This is the face half of a toy dog's head. Datum: neck joint, x rearward, z up the seam, mm.

- Rear shell: meets at x=0. Its 2 × 8 screws enter at x=0.9, y=±10, z=43.8 and x=−10.6, y=±16.2, z=14.7.
- Neck: the head stands on a collar, whose flat top lies at the datum, square to its post. Post: 11.5 across, leaning 10° forward, flange 14.4 × 2 from 4.3 up, stop lug 6 wide, reaching 9.7 behind the axis. The head stops at 75° each way.
- Muzzle: on a flat through x=−20.5, leaning 9°, screwed from a board at x=−21, y=±10.2, z=18.3.
- Nose: 8 mm rubber key at z=21.3; button lugs at x=−25.8 may move back 0.8.
- Eyes: ovals 17 × 11.6, tilted 36°, at y=±14.4, z=29, in a mask under a snap-on visor. A frame at x=−9 holds the mask's 1.1 mm bridge from behind, screwed at y=±4.6, z=31.6.
- 6 mm microphone at z=9.6; 7 × 9 touch foil under the crown.
- Ears: tabs trapped in the seam at y=±20.8, z=36.6.

200,000 a year; 90 N pull on the head, 850 mm falls.

With so many neighbours, one direction has to serve them all. I draw the shell along x, square to the seam, so bosses, eye openings, tab slots and key seat all come straight out of the mould. It is ABS with a 1.6 mm wall.

The seam carries a locating lip 0.8 mm high, left out at the neck so the post can enter. Two ribs beside the neck's flange have ends cut to lie flat on the lug at 75°.

The visor sits in a recess 0.65 mm deep, with two catches for its tabs behind. Two spigots, 3.6 mm across and 0.9 high, locate the eye mask.

On the muzzle's flat, a seat 8.2 mm across and 0.8 deep holds the rubber key's rim, which the board then closes. Small stops at x=−25 end the nose's travel before the key is crushed. The crown is flat inside, so the foil sticks without creases, and flat pads beside the seam hold the ears' tabs.

The part in CadQuery (millimetres):

```python
"""Front head shell."""

from math import comb, cos, pi, radians, sin, tan
import cadquery as cq

WALL = 1.6
RIB = 1.0
DRAFT, PIN_DRAFT, SHUT_OFF = 1.0, 0.7, 4.0  # walls; pins and ribs; edges where the mould's halves meet
GAP = 0.1  # round a piece that is let into another
REACH = 40  # a cut or a rib that runs right through
LIP_HIGH, LIP_FROM, LIP_TO = 0.8, 1.0, 1.55  # stepped lip of a seam, in from the skin
SCREW_D = 2.0
LONG_SCREW = 8.0  # the long ones close the head, and hold the eye mask and its frame
PILOT_D = 1.6
BOSS_D = 4.2
SCREW_FLOOR = 1.4
LONG_PILOT = LONG_SCREW - SCREW_FLOOR + 0.6
PLAY = 0.2  # of a post in its bore
NECK_LEAN = 23.5
SEAM_LEAN = 13.5
DECK_X, DECK_LEAN = -20.5, 9.0  # the flat that the muzzle sits on


def deck(z):
    """The point (x, z) of the muzzle's flat at that height."""
    return DECK_X - z * tan(radians(DECK_LEAN)), z


HEAD_SEAM = (0, 0.9, 0, 48.4, 24.7, -0.23, 0.1)
SKULL = (HEAD_SEAM,
         (10.4, 3.6, 10.4, 48.25, 23.3, -0.2, 0.05),
         (16.2, 5.2, 16.2, 43.8, 22.5, -0.16, 0.03),
         (22.1, 16.0, 22.1, 31.6, 13.0, -0.09, 0.01),
         (22.2, 23.1, 22.2, 25.1, 1.1, 0, 0))
FACE = (HEAD_SEAM,
        (-6.2, 1.1, -7.8, 47.4, 24.6, -0.23, 0.09),
        (-10.4, 0.6, -16.3, 44.8, 23.6, -0.23, 0.09),
        (-18.7, 3.8, -19.9, 36.5, 21.8, -0.22, 0.07),
        (*deck(4.8), *deck(27.2), 16.5, -0.18, 0.03))
MUZZLE = ((*deck(4.2), *deck(27.2), 16.8, -0.18, 0.03),
          (-24.7, 4.3, -26.3, 26.6, 16.6, -0.1, 0.01),
          (-30.8, 6.7, -32.1, 25.2, 8.7, -0.05, 0),
          (-31.42, 15.2, -31.52, 16.7, 0.7, 0, 0))
SECTIONS = 12
TURNS = [radians(turn) for turn in range(0, 360, 15)]  # the points round a section
HEAD_SCREWS = ((2.3, 10.0, 43.8), (-9.2, 16.2, 14.7))  # x, y, z of the screw head's seat
HEAD_SOCKET = LIP_HIGH + GAP
HEAD_PILOTS = (LONG_PILOT, 10.0)
THROAT_D, THROAT_FLARE_D, THROAT_HIGH, THROAT_FOOT, THROAT_BLEND = 15.0, 24.0, 4.6, (6.2, -3.0), 4.0  # where the head runs out on to the collar
NECK_POST_D = 11.5
NECK_FLANGE_D = 14.4
NECK_FLANGE_Z = 4.3
NECK_FLANGE = 2.0
NECK_LUG_WIDE = 6.0
NECK_STOP_WIDE = 2.0
NECK_TURN = 75
EAR_TURN = 62  # place round the seam
EAR_TAB_X, EAR_TAB_WIDE, EAR_TAB_DEEP, EAR_TAB_R = (-1.8, 4.2), 5.2, 2.6, 0.6  # neck of the T-shaped tab that is trapped in the seam
EAR_HEAD_WIDE = 9.2
EAR_HEAD = 3.0
VISOR_OUTLINE = ((-20.3, 0, 35.5), (-19.9, 3, 35.8), (-18.4, 7, 37.2), (-15.5, 12, 38.4), (-12.2, 16.6, 37.3), (-10.7, 19.9, 33.6), (-11.1, 21.8, 28.8),
                 (-13.1, 22.3, 24.6), (-16.6, 21.5, 21.3), (-20.6, 18.8, 19.6), (-23.6, 14, 19.8), (-23.8, 7, 21), (-23.9, 0, 21.5))
VISOR_APEX = (12, 0, 28)  # its rim leans toward this point
VISOR_SUNK = 0.65
VISOR_FLOOR_END = (14.9, 25.5)
TAB_WIDE = 5.0
TAB_THICK = 1.2
TAB_BARB = 0.45
VISOR_TABS = ((35.7, 1, -21.5, -15.2), (27.1, -1, -24.4, -19.5))  # z of the barb's side, the way it points, x of root and catch
EYE_AT, EYE_LONG, EYE_WIDE, EYE_SLANT = (14.4, 29.0), 17.0, 11.6, 36
FRAME_X = -9.0
FRAME_SCREW = (4.6, 31.6)
FRAME_BOSS_D = 4.8
FRAME_PILOT = 10.7
SPIGOT_D = 3.6
BRIDGE_THICK = 1.1
NOSE_Z = 21.3
NOSE_TRAVEL = 0.8
NOSE_LUG_X = -27.0
NOSE_LUG = 1.2
NOSE_LUG_SPAN = 14.6
NOSE_LUG_WIDE = 3.0
NOSE_BOARD_X, NOSE_SCREW = -21.0, (10.2, 18.3)
DOME_BASE_D = 8.0
DOME_BASE = 0.8
MIC_D = 6.0
MIC_Z = 9.6
FOIL_AT = (-6.3, 0, 44.7)
FOIL_LEAN = 19
NECK_IN_HEAD = cq.Location((0, 0, 0), (0, 1, 0), SEAM_LEAN - NECK_LEAN)
FOIL_IN_HEAD = cq.Location(FOIL_AT) * cq.Location((0, 0, 0), (0, 1, 0), -FOIL_LEAN)
X, Y, Z = cq.Vector(1, 0, 0), cq.Vector(0, 1, 0), cq.Vector(0, 0, 1)
DECK = cq.Plane(cq.Vector(DECK_X, 0, 0), xDir=Y, normal=cq.Vector(cos(radians(DECK_LEAN)), 0, sin(radians(DECK_LEAN))))
SIDES = (-1, 1)


def blend(rows, t):
    """The row at t, from 0 to 1, along a set of control rows."""
    n = len(rows) - 1
    return [sum(comb(n, k) * t**k * (1 - t) ** (n - k) * size for k, size in enumerate(column)) for column in zip(*rows)]


def skin_point(rows, t, turn):
    x0, z0, x1, z1, half, egg, full = blend(rows, t)
    swell = 1 + full * sin(2 * turn) ** 2
    along = (1 + swell * cos(turn)) / 2
    return cq.Vector(x0 + (x1 - x0) * along, half * sin(turn) * (1 + egg * cos(turn)) * swell, z0 + (z1 - z0) * along)


def skin_normal(rows, t, turn, step=1e-3):
    """The way that points out of the skin."""
    def across(t, turn):
        return (skin_point(rows, t + step, turn) - skin_point(rows, t, turn)).cross(skin_point(rows, t, turn + step) - skin_point(rows, t, turn - step))

    return across(t, turn).normalized() * (1 if across(0, pi / 2).y > 0 else -1)


def under(rows, t, turn, inset):
    return skin_point(rows, t, turn) - skin_normal(rows, t, turn) * inset


def section(rows, t, inset=0.0):
    """The points of one section, so far under the skin."""
    return [under(rows, t, turn, inset) for turn in TURNS]


def flattened(points):
    """An end section, laid flat to close the loft."""
    middle = sum(points, cq.Vector()) * (1 / len(points))
    plane = cq.Plane(middle, normal=(points[0] - points[len(points) // 2]).cross(Y))
    return [p.projectToPlane(plane) for p in points]


def loop(points):
    """A smooth closed line through the points of a section, in two halves."""
    half = len(points) // 2
    ways = [((points[k + 1] - points[k - 1]) * 8 - (points[k + 2] - points[k - 2])) * (1 / 12) for k in (0, half)]
    return cq.Wire.assembleEdges([cq.Edge.makeSpline(run, tangents=ends, parameters=list(range(half + 1)), scale=False)
                                  for run, ends in ((points[:half + 1], ways), (points[half:] + points[:1], ways[::-1]))])


def dome(rows, inset=0.0, start=0.0):
    """The solid within a skin, or within a face so far under it, from section start on."""
    rings = [section(rows, start + (1 - start) * k / SECTIONS, inset) for k in range(SECTIONS + 1)]
    return cq.Solid.makeLoft([loop(points) for points in [flattened(rings[0])] + rings[1:-1] + [flattened(rings[-1])]])


def face(inset=0.0):
    """The front of the head from the seam to the muzzle's flat; a face under it runs on past the seam."""
    return dome(FACE, inset, -0.05 if inset else 0)


def grown(points, by):
    """A closed outline that runs clockwise, moved outward by so much."""
    points = [cq.Vector(p) for p in points]
    return [p + Z.cross((after - before).normalized()) * by for before, p, after in zip(points[-1:] + points, points, points[1:] + points[:1])]


def from_behind(rows, by=0.0):
    """The outline of the first section of a part of the head, in y and z."""
    return grown([(p.y, p.z) for p in section(rows, 0)], by)


def pair(x, y, z):
    return [cq.Vector(x, side * y, z) for side in SIDES]


def pins(spots, way, d, length=REACH, draft=DRAFT):
    """Round bosses, or their holes: d across at each spot, and widening by the draft along way."""
    if draft:
        end = d / 2 + length * tan(radians(draft))
        return cq.Compound.makeCompound([cq.Solid.makeCone(d / 2, end, length, spot, way) for spot in spots])
    return cq.Compound.makeCompound([cq.Solid.makeCylinder(d / 2, length, spot, way) for spot in spots])


def pilots(spots, way, depth):
    """Cored holes for the thread-forming screws, with a lead-in."""
    return pins(spots, way, PILOT_D, depth, -PIN_DRAFT).fuse(pins(spots, way, SCREW_D + 2 * GAP, 4 * GAP, -45))


def block(xs, ys, zs):
    """A box between two values of each of x, y and z."""
    return cq.Solid.makeBox(*(abs(b - a) for a, b in (xs, ys, zs)), cq.Vector(min(xs), min(ys), min(zs)))


def wide(size):
    return -size / 2, size / 2


def beyond(plane, offset=0.0):
    """All that lies on the far side of a plane, or of one so far along its normal."""
    return cq.Workplane(plane).workplane(offset=offset).rect(4 * REACH, 4 * REACH).extrude(4 * REACH)


def rib(plane, size, length=REACH, draft=PIN_DRAFT):
    """A block of that size on the plane, widening by the draft along its normal."""
    more = 2 * length * tan(radians(draft))
    return cq.Workplane(plane).rect(*size).workplane(offset=length).rect(size[0] + more, size[1] + more).loft()


def facing(way, at):
    """A plane through at that looks along x, sketched in y and z."""
    return cq.Plane(cq.Vector(at), xDir=Y, normal=way)


def head_lip(outer, inner, high, gap):
    """The lip of the head's seam, or its groove; it leaves a gap at the neck."""
    return (
        cq.Workplane("YZ")
        .spline(from_behind(SKULL, -outer), periodic=True, makeWire=True)
        .spline(from_behind(SKULL, -inner), periodic=True, makeWire=True)
        .extrude(high)
        .cut(block((-1, high + 1), wide(gap), wide(THROAT_D)))
    )


def at_throat(edge):
    """Whether an edge runs round the throat, where it meets the head."""
    box = edge.BoundingBox()
    return edge.geomType() == "BSPLINE" and box.zmax < THROAT_HIGH and min(box.xlen, box.ylen, box.zlen) > GAP


def on_throat(half):
    """The front half of the head, blended into the flare with which it stands on the collar."""
    throat = (
        cq.Workplane("XZ")
        .moveTo(THROAT_FLARE_D / 2, THROAT_HIGH)
        .lineTo(0, THROAT_HIGH)
        .lineTo(0, THROAT_FOOT[1])
        .lineTo(*THROAT_FOOT)
        .threePointArc((THROAT_D / 2, 2 * GAP), (THROAT_FLARE_D / 2, THROAT_HIGH))
        .close()
        .revolve(360, (0, 0), (0, 1))
    )
    return (
        cq.Workplane(obj=throat.val().moved(NECK_IN_HEAD))
        .cut(beyond("YZ"))
        .union(half)
        .edges()
        .filter(at_throat)
        .fillet(THROAT_BLEND)
        .intersect(beyond(cq.Plane(NECK_IN_HEAD), 2 * GAP))
    )


def ear_root(side):
    """Where an ear's tab passes the seam; z points out of the head."""
    turn = side * radians(EAR_TURN)
    normal = skin_normal(SKULL, 0, turn)
    return cq.Plane(skin_point(SKULL, 0, turn), xDir=X, normal=cq.Vector(0, normal.y, normal.z))


def ear_tab(side):
    """An ear's T-shaped tab, or its slot."""
    root = ear_root(side)
    neck, head = EAR_TAB_WIDE / 2, EAR_HEAD_WIDE / 2
    low = -EAR_TAB_DEEP - EAR_HEAD
    tee = (
        cq.Sketch()
        .polygon([(neck, WALL), (neck, -EAR_TAB_DEEP), (head, -EAR_TAB_DEEP), (head, low),
                  (-head, low), (-head, -EAR_TAB_DEEP), (-neck, -EAR_TAB_DEEP), (-neck, WALL), (neck, WALL)])
        .vertices("not >Y")
        .fillet(EAR_TAB_R)
    )
    front = cq.Plane(root.origin + X * EAR_TAB_X[0], xDir=root.yDir, normal=X)
    return cq.Workplane(front).placeSketch(tee).extrude(EAR_TAB_X[1] - EAR_TAB_X[0])


def ear_seats(x, way):
    """Flat pads inside a head shell, from x on, for the heads of the ears' tabs."""
    return [rib(cq.Plane(root.origin + X * x, xDir=root.yDir, normal=way), (EAR_HEAD_WIDE + 1, 2 * (EAR_TAB_DEEP - GAP)), REACH / 4) for root in map(ear_root, SIDES)]


def seam_openings():
    """The neck's bore and the ears' slots, half in each shell."""
    bore = cq.Workplane(cq.Plane(NECK_IN_HEAD)).circle((NECK_POST_D + PLAY) / 2).extrude(2 * NECK_FLANGE_Z, both=True)
    return [bore, *[ear_tab(side) for side in SIDES]]


def head_screws(forward=0.0):
    """The seats of the head's four screws, or the places so far before them."""
    return [spot for x, y, z in HEAD_SCREWS for spot in pair(x - forward, y, z)]


def visor_cone():
    """All that lies within the visor's rim; below, the rim follows the muzzle."""
    apex = cq.Vector(VISOR_APEX)
    rim = [cq.Vector(x, side * y, z) - apex for side in SIDES for x, y, z in VISOR_OUTLINE[::side][:-1]]
    cone = cq.Solid.makeLoft([loop([apex + p * (share * REACH / -p.x) for p in rim]) for share in (0.4, 1)], True)
    muzzle = cq.Workplane("YZ").spline(from_behind(MUZZLE, -GAP / 2), periodic=True, makeWire=True).extrude(-REACH)
    return cq.Workplane(obj=cone).cut(muzzle)


def eye_tubes(by, back=FRAME_X, outward=0.0, draft=1.5 * DRAFT):
    """Both eyes' outlines, grown by so much at the frame and tapering forward."""
    front = FRAME_X - REACH / 2
    at_back, at_front = (by + (x - FRAME_X) * tan(radians(draft)) for x in (back, front))
    return [
        cq.Workplane("YZ", origin=(back, side * (EYE_AT[0] + outward), EYE_AT[1]))
        .ellipse(EYE_LONG / 2 + at_back, EYE_WIDE / 2 + at_back, 90 + side * EYE_SLANT)
        .workplane(offset=front - back)
        .ellipse(EYE_LONG / 2 + at_front, EYE_WIDE / 2 + at_front, 90 + side * EYE_SLANT)
        .loft()
        for side in SIDES
    ]


def eye_corners():
    """The outer corners of the eyes, where the visor's recess has no floor."""
    y, z = (size + REACH / 2 for size in VISOR_FLOOR_END)
    return [rib(facing(-X, spot), (REACH, REACH), REACH, SHUT_OFF) for spot in pair(FRAME_X + 1, y, z)]


def tab_slots():
    return [block((-REACH, catch + 1), wide(TAB_WIDE + 4 * GAP), (z + way * GAP, z - way * (TAB_THICK + 2 * TAB_BARB))) for z, way, _, catch in VISOR_TABS]


def neck_stop(side):
    """A rib beside the neck's flange; its end lies flat on the lug's flank when the head is fully turned."""
    turned = NECK_IN_HEAD * cq.Location((0, 0, 0), (0, 0, 1), side * NECK_TURN)
    flank = cq.Plane(cq.Vector(0, side * NECK_LUG_WIDE / 2, 0), xDir=X, normal=Y * side)
    stop = rib(facing(-X, (1, side * ((NECK_FLANGE_D + NECK_STOP_WIDE) / 2 + 3 * GAP), NECK_FLANGE_Z)), (NECK_STOP_WIDE, 2 * NECK_FLANGE), REACH)
    return stop.intersect(beyond(flank).val().moved(turned))


def cut_all(body, tools):
    for tool in tools:
        body = body.cut(tool)
    return body


screws = head_screws(SCREW_FLOOR)
frame_screws = pair(FRAME_X - BRIDGE_THICK, *FRAME_SCREW)
nose, nose_screws = cq.Vector(NOSE_BOARD_X, 0, NOSE_Z), pair(NOSE_BOARD_X, *NOSE_SCREW)

room = (
    cq.Workplane(obj=face(WALL))
    .intersect(beyond(DECK, WALL))
    .cut(beyond(cq.Plane(FOIL_IN_HEAD)))  # a flat for the touch foil
    .cut(pins(screws, -X, BOSS_D))
    .cut(pins(frame_screws, -X, FRAME_BOSS_D, draft=PIN_DRAFT))
)
room = cut_all(room, ear_seats(0, -X))
room = room.cut(pins([nose], -X, DOME_BASE_D + 1.6, 5)).cut(pins(nose_screws, -X, BOSS_D + 2 * RIB, 5))  # seat of the nose board
for z, way, _, catch in VISOR_TABS:  # catches for the visor
    room = room.cut(rib(facing(-X, (catch, 0, z + way * 0.5)), (TAB_WIDE, 1.4), 8))
room = cut_all(room, [neck_stop(side) for side in SIDES])

floor = cut_all(cq.Workplane(obj=face(VISOR_SUNK)), eye_corners())  # ends short of the outer corners of the eyes
recess = visor_cone().cut(floor)

shell = (
    on_throat(face())
    .cut(room)
    .union(head_lip(LIP_FROM, LIP_TO, LIP_HIGH, THROAT_FLARE_D + 4 * GAP))
    .union(pins(pair(0, *HEAD_SCREWS[0][1:]), X, BOSS_D - GAP / 2, HEAD_SOCKET, -DRAFT))
    .union(pins(frame_screws, X, SPIGOT_D, BRIDGE_THICK - 2 * GAP, -2 * DRAFT))  # they locate the eye mask
    .cut(recess)
)
shell = cut_all(shell, eye_tubes(2.5 * GAP, -3, 1.5 * GAP))
shell = cut_all(shell, [*tab_slots(), *seam_openings()])
shell = shell.cut(block((0, NECK_POST_D), wide(NECK_POST_D + PLAY), (0, 2 * NECK_FLANGE_Z)).moved(NECK_IN_HEAD))  # opens the bore toward the seam, so that the neck's post can enter
shell = cut_all(shell, [pilots(pair(x - SCREW_FLOOR, y, z), -X, deep) for (x, y, z), deep in zip(HEAD_SCREWS, HEAD_PILOTS)])
shell = shell.cut(pilots([s + X * (BRIDGE_THICK - 2 * GAP) for s in frame_screws], -X, FRAME_PILOT))

stops = (  # stops of the nose button
    cq.Workplane("YZ", origin=(NOSE_LUG_X + NOSE_LUG + NOSE_TRAVEL, 0, NOSE_Z))
    .rarray(NOSE_LUG_SPAN - 2.4, 1, 2, 1)
    .rect(1.6, NOSE_LUG_WIDE - 0.6)
    .extrude(2)
)
shell = (
    shell.union(stops)
    .cut(pins([nose], -X, DOME_BASE_D + 2 * GAP, DOME_BASE, 0))
    .cut(pins([nose], -X, DOME_BASE_D - 1.2, 6, 0))
    .cut(pins(nose_screws, -X, BOSS_D + 3 * GAP, 6))
    .cut(pins([cq.Vector(DECK_X + 2, 0, MIC_Z)], -X, MIC_D + 6 * GAP, 6, 0))  # the microphone goes in on its leads
)

result = shell
```
